Stationary water joint round the turning stem of a sputtering table. Heights are from its underside.

- Stem: copper, 20 mm, 10 rpm, live with about 350 V of RF. Water enters and leaves by 5 mm radial holes at 19.5 and 42.5 mm.
- Below and around: an earthed can, bore 76.2 mm, with a ledge at height 0 outside radius 30.
- Above: an earthed plate at 60 mm, with a 70.2 mm hole. Can and plate clamp the joint.
- A live contact sits at 68 mm on two M5 screws 38 mm apart. Seen from above, their line is turned 45° anticlockwise from the hose side.
- Two G1/4 hose fittings, hexagon 16 mm, at the heights of the stem's holes, reached through a slot in the can.
- Cooling water at 20 °C.
- Yearly need: 20.

The stem is live and the can is earthed, so the body itself has to insulate. Acetal does that, takes up little water and turns cleanly from bar. At 76 mm outside it puts up to 28 mm of plastic between stem and can.

Three O-rings of 2.5 mm cord sit at 8, 31 and 54 mm, and between them lie two water rings, one for each direction. The grooves leave 2.1 mm for the cord, a 16% squeeze, light enough for a turning shaft. The bore is 20.2 mm, so only the rings touch the stem.

Each water ring is 8 mm wide and 3.5 mm deep. Water can go round both ways through 28 mm² each, as much as the 6 mm port passes, at any angle of the stem.

A milled flat gives both fittings a square seat. The 70 mm spigot rises 8 mm into the plate's hole and carries the live contact clear of earthed metal.

The part in build123d (millimetres):

```python
"""Rotary union."""

import math
from build123d import *

G4 = (13.16, 1.337)
STEM_D = 20
UNION_ANGLE = -45
UNION_H = 60
UNION_D_OUT = 76
UNION_SPIGOT = 70
UNION_SPIGOT_H = 8
UNION_SEALS = (8, 31, 54)
UNION_PORTS = (19.5, 42.5)
UNION_SCREWS = [(-19, 0), (19, 0)]
LOW, HIGH = (Align.CENTER, Align.CENTER, Align.MIN), (Align.CENTER, Align.CENTER, Align.MAX)
CUT = Mode.SUBTRACT
UP = (0, 0, 1)
RIGHT = (1, 0, 0)


def polar(radius, angle):
    return radius * math.cos(math.radians(angle)), radius * math.sin(math.radians(angle))


def facing(point, way):
    """A place whose z points the given way; its y points up where it can."""
    level = Vector(UP).cross(Vector(way))
    return Plane(point, x_dir=level if level.length > 0.01 else RIGHT, z_dir=way).location


def radial(radius, angle, z):
    return facing((*polar(radius, angle), z), (*polar(1, angle), 0))


def block(x0, x1, y0, y1, z0, z1, mode=Mode.ADD, r=0):
    with BuildSketch(Plane.XY.offset(z0)) as outline:
        with Locations(((x0 + x1) / 2, (y0 + y1) / 2)):
            if r:
                RectangleRounded(abs(x1 - x0), abs(y1 - y0), r)
            else:
                Rectangle(abs(x1 - x0), abs(y1 - y0))
    extrude(outline.sketch, amount=z1 - z0, dir=UP, mode=mode)


def disc(d, z0, z1, at=((0, 0),), mode=Mode.ADD):
    with Locations(*[(x, y, z0) for x, y in at]):
        Cylinder(d / 2, z1 - z0, align=LOW, mode=mode)


def drill(d, z0, z1, at=((0, 0),)):
    disc(d, z0, z1, at, CUT)


def cross_drill(d, depth, *places):
    """Holes that run from each place against its z."""
    with Locations(*places):
        Cylinder(d / 2, depth, align=HIGH, mode=CUT)


def turned(*profile, mode=Mode.ADD, start=0, arc=360):
    """Revolves a profile of (radius, z) about z."""
    with BuildSketch(Plane.XZ.rotated((0, 0, start))) as section:
        Polygon(*profile, align=None)
    revolve(section.sketch, axis=Axis.Z, revolution_arc=arc, mode=mode)


def sleeve(outside, bore, z0, z1, mode=Mode.ADD, start=0, arc=360):
    turned((bore / 2, z0), (outside / 2, z0), (outside / 2, z1), (bore / 2, z1), mode=mode, start=start, arc=arc)


def turned_by(angle, spot):
    return tuple(Vector(spot).rotate(Axis.Z, angle))[:2]


UNION_FLAT = 36

with BuildPart() as union:
    sleeve(UNION_D_OUT, STEM_D + 0.2, 0, UNION_H)
    sleeve(UNION_SPIGOT, STEM_D + 0.2, UNION_H, UNION_H + UNION_SPIGOT_H)
    block(UNION_FLAT, UNION_D_OUT, -20, 20, 0, UNION_H, CUT)
    for z in UNION_SEALS:
        drill(STEM_D + 4.2, z - 1.7, z + 1.7)
    for z in UNION_PORTS:
        drill(STEM_D + 7, z - 4, z + 4)
        cross_drill(G4[0], 11, radial(UNION_FLAT, 0, z))
        cross_drill(6, UNION_FLAT - 9, radial(UNION_FLAT, 0, z))
    drill(5, UNION_H - 5, UNION_H + UNION_SPIGOT_H, [turned_by(-UNION_ANGLE, at) for at in UNION_SCREWS])

result = union.part
```
